Where the right landing leg of a survey drone enters the belly, the corner needs a fairing. It carries no landing load.

The leg is a flat bar, 15 mm wide fore and aft and 8 mm thick. It leans 40.5° from the vertical, its top inward, and 7° aft. Measured along the leg from its knee, the bar meets the belly at about 203 mm. It is pushed in from below after the fairing is on, and can be taken out again for repair.

The belly skin curves in both directions there and has a slot of 23 x 14 mm for the leg. Behind the slot the leg's mount, bonded to the skin, closes it from inside. The mount's sleeve, 15.4 x 8.4 mm inside, holds the leg from there up to 240 mm. A landing pushes the foot up with 230 N. The fairing may be bonded to the outside of the skin.

It meets wet grass, grit and an airflow of 21 m/s. Quantity: 60 a year.

A leaning bar meets a double-curved belly, so the joint face is a shape that no flat or turned piece fits. I print it in PA12 and cut its top to the fuselage surface, with 0.12 mm for glue.

The opening is 17 x 10 mm, so the leg slides through with 1 mm on each side and comes out without disturbing the bond. The walls are thin, 1.4 mm fore and aft and 1.2 mm at the lower lip, because nothing should load them.

The leg needs that room. It has 0.2 mm of play on each side in the mount's sleeve, and when it tilts there, it is 0.34 mm off centre at the lip, 13 mm below the sleeve. Its bending under 230 N adds about 0.16 mm. That makes 0.5 mm. In an opening as close as the sleeve, with 0.2 mm, a landing would press the leg on the outboard lip and pry at the bond. With 1 mm, half a millimetre stays free.

On the inboard side the profile spreads toward the belly through a 30 mm radius and fills the corner between leg and skin. The outboard side widens only slightly. The lip starts at 190 mm along the leg, so the cuff stands little more than a centimetre out of the belly.

At 19.8 mm its width is less than the slot's length. A shallow groove of 1 to 2.5 mm stays at both ends and along the outboard edge, with the mount closed behind it. Only about 4 mm of the inboard edge lies on the skin, so the bond is to be tested. The cuff is painted black, like the leg.

CAD program (FreeCAD, mm):

```python
"""Right leg cuff."""

import math
import FreeCAD as App
import Part
from FreeCAD import Vector

X, Y, Z = Vector(1, 0, 0), Vector(0, 1, 0), Vector(0, 0, 1)
HULL = [
    (0, 0, 201, 201, 0.50, 0.10, 0),
    (8, 14, 194, 210, 0.50, 0.20, 0),
    (25, 27, 189, 221, 0.49, 0.30, 0),
    (60, 48, 183, 240, 0.48, 0.38, 0),
    (130, 78, 175, 272, 0.45, 0.40, 0.005),
    (220, 100, 168, 305, 0.42, 0.35, 0.012),
    (330, 113, 163, 334, 0.38, 0.26, 0.025),
    (450, 115, 160, 349, 0.35, 0.18, 0.04),
    (570, 107, 160, 337, 0.34, 0.15, 0.05),
    (700, 88, 160, 306, 0.36, 0.12, 0.055),
    (850, 60, 163, 267, 0.39, 0.10, 0.055),
    (1000, 39, 165, 236, 0.43, 0.06, 0.04),
    (1150, 29, 166, 220, 0.47, 0.02, 0.015),
    (1270, 26, 166, 216, 0.50, 0, 0),
    (1400, 23, 168, 214, 0.50, 0, 0),
]
LEG_FRAME = (364, 410)
KNEE, LEG_SPLAY, LEG_RAKE, LEG_L, LEG_W = (363, 207, 20), 40.5, 7, 240, 15
LEG_T = 8
CUFF_PLAY = 2  # in a landing the leg moves 0.5 to a side at the lip, and must not touch it
LEG_CUFF = [(-6.2, 190), (6.2, 190), (8.8, 230), (-20.8, 230), (-7.8, 203, 30)]  # seen from ahead: across the leg, along it


def block(x, y, z):
    """A box between the given limits."""
    return Part.makeBox(x[1] - x[0], y[1] - y[0], z[1] - z[0], Vector(x[0], y[0], z[0]))


def along_x(corners, x):
    """Extrudes an outline with corners (y, z) or (y, z, radius)."""
    points = [Vector(x[0], c[0], c[1]) for c in corners]
    solid = Part.Face(Part.makePolygon(points + points[:1])).extrude(X * (x[1] - x[0]))
    for u, v, radius in (c for c in corners if len(c) > 2):
        middle = Vector((x[0] + x[1]) / 2, u, v)
        solid = solid.makeFillet(radius, [e for e in solid.Edges if (e.CenterOfMass - middle).Length < 0.001])
    return solid


def smooth(xs, ys):
    """The fair curve (a natural cubic spline) through the points."""
    h = [b - a for a, b in zip(xs, xs[1:])]
    bend, pivot, load = [0.0] * len(xs), [1.0], [0.0]
    for k in range(1, len(h)):
        share = h[k - 1] / pivot[-1] if k > 1 else 0
        pivot.append(2 * (h[k - 1] + h[k]) - share * h[k - 1])
        load.append(6 * ((ys[k + 1] - ys[k]) / h[k] - (ys[k] - ys[k - 1]) / h[k - 1]) - share * load[-1])
    for k in range(len(h) - 1, 0, -1):
        bend[k] = (load[k] - h[k] * bend[k + 1]) / pivot[k]

    def value(x):
        k = min(max(sum(a <= x for a in xs) - 1, 0), len(h) - 1)
        t = (x - xs[k]) / h[k]
        return (1 - t) * ys[k] + t * ys[k + 1] - h[k] ** 2 * t * (1 - t) * ((2 - t) * bend[k] + (1 + t) * bend[k + 1]) / 6

    return value


HULL_CURVES = [smooth([math.sqrt(row[0]) for row in HULL], column) for column in list(zip(*HULL))[1:]]
ARC_STEPS = 24


def hull_row(x):
    return [f(math.sqrt(max(x, 0.001))) for f in HULL_CURVES]


def hull_skin(x, a):
    """The outside at x, at the angle a from the back (0) over the right side to the belly (pi)."""
    width, belly, back, widest, crown, hollow = hull_row(x)
    c, mid = math.cos(a), belly + (back - belly) * widest
    y = width * math.sin(a) * (1 + crown * ((1 + c) / 2) ** 4) * (1 - hollow * math.exp(-(((abs(a) - 1.08) / 0.26) ** 2)))
    return Vector(x, y, mid + (back - belly) / 2 * c + ((back + belly) / 2 - mid) * c * c)


def hull_normal(x, a):
    here = hull_skin(x, a)
    normal = (hull_skin(x + 0.001, a) - here).cross(hull_skin(x, a + 0.001) - hull_skin(x, a - 0.001))
    return normal / normal.Length


def hull_point(x, a, depth):
    """The point at x that lies so deep under the outside."""
    source, normal = x, Z
    for _ in range(3 if depth else 0):
        normal = hull_normal(source, a)
        source = x + depth * normal.x
    p = hull_skin(source, a) - normal * depth
    return Vector(x, p.y, p.z)


def hull_arc(x, depth):
    """The right half of a section."""
    points = [hull_point(x, math.pi * k / ARC_STEPS, depth) for k in range(ARC_STEPS + 1)]
    points[0].y = points[-1].y = 0
    curve = Part.BSplineCurve()
    curve.interpolate(
        Points=points,
        Parameters=[float(k) for k in range(len(points))],
        InitialTangent=Y * points[1].y,
        FinalTangent=Y * -points[-2].y,
    )
    return curve.toShape()


def hull_stations(x0, x1):
    count = max(4, math.ceil((math.sqrt(x1) - math.sqrt(x0)) / 0.9) + 1)
    return [(math.sqrt(x0) + (math.sqrt(x1) - math.sqrt(x0)) * k / (count - 1)) ** 2 for k in range(count)]


def hull(x0, x1, depth=0.0):
    """The solid fuselage between two stations, so deep under its outside."""
    arcs = [hull_arc(x, depth) for x in hull_stations(x0, x1)]
    return Part.makeLoft([Part.Wire([arc, arc.mirror(Vector(0, 0, 0), Y)]) for arc in arcs], True)


RIGHT_LEG = App.Placement(Vector(*KNEE), App.Rotation(X, LEG_SPLAY) * App.Rotation(Y, LEG_RAKE))
OUTSIDE = -0.12  # the glue line between skin and cuff


def make_right_leg_cuff():
    deep, wide = (LEG_W + CUFF_PLAY) / 2, (LEG_T + CUFF_PLAY) / 2
    cuff = along_x(LEG_CUFF, (-deep - 1.4, deep + 1.4))
    cuff = cuff.cut(block((-deep, deep), (-wide, wide), (0, LEG_L)))
    return cuff.cut(hull(*LEG_FRAME, OUTSIDE).transformed(RIGHT_LEG.inverse().toMatrix()))


result = make_right_leg_cuff()
Part.show(result)
```
